At the tip of a welding boom a small bracket carries the torch's adjusting slide, or a heavier tool in its place. This piece is the bracket's upright face. Heights are from the boom's top.
- In front: the slide's back, 69.85 mm wide, with three M6 threads on its centreline at heights of 29.9, 56.9 and 83.9 mm. The M6 × 16 screws come from behind and need about 8 mm of thread.
- Behind: the bracket's steel foot, 60.5 mm wide, lying on the boom, with a steel cheek 4.76 mm thick on either side. All three join the back of this piece.
- Load: 294 N downward at the front face.
- Indoors, with spatter.
- 100 a year.

A flat face with three holes needs no more than a plate. It is laser cut from S235, which welds to the foot and cheeks and takes paint. At 70 mm it matches the slide's width and covers the edges of both cheeks, flush with their outer faces. Its 97 mm height leaves 9.8 mm of plate above the top screw's hole. The thickness, 7.94 mm, leaves 8 mm of an M6 × 16 screw for the slide's threads. Strength is no issue: the cheeks and foot back the plate on three sides, and 294 N is shared by three M6 screws whose clamping carries it as friction. The holes are 6.6 mm, drilled in a jig, so the slide can be set upright before the screws are tightened.

The part in build123d (millimetres):

```python
"""Bracket upright. X is the height above the boom's top, and Z runs from the back face to the front. BOOM_Z (the boom's axis) and SLIDE_Z (the slide's middle) are heights above the floor."""

from build123d import *

CLEAR = {4: 4.5, 5: 5.5, 6: 6.6, 8: 9, 10: 11}  # ISO 273 clearance holes
BOOM_Z = 946
BOOM_H = 76.2
BOOM_TOP = BOOM_Z + BOOM_H / 2
BRACKET_W = 70
BRACKET_H = 97
BRACKET_T = 7.94
SLIDE_Z = 1044
SLIDE_HOLES = (24, -3, -30)

with BuildPart() as upright:
    Box(BRACKET_H, BRACKET_W, BRACKET_T, align=(Align.MIN, Align.CENTER, Align.MIN))
    with Locations(*[(SLIDE_Z + x - BOOM_TOP, 0) for x in SLIDE_HOLES]):
        Hole(CLEAR[6] / 2)

result = upright.part
```
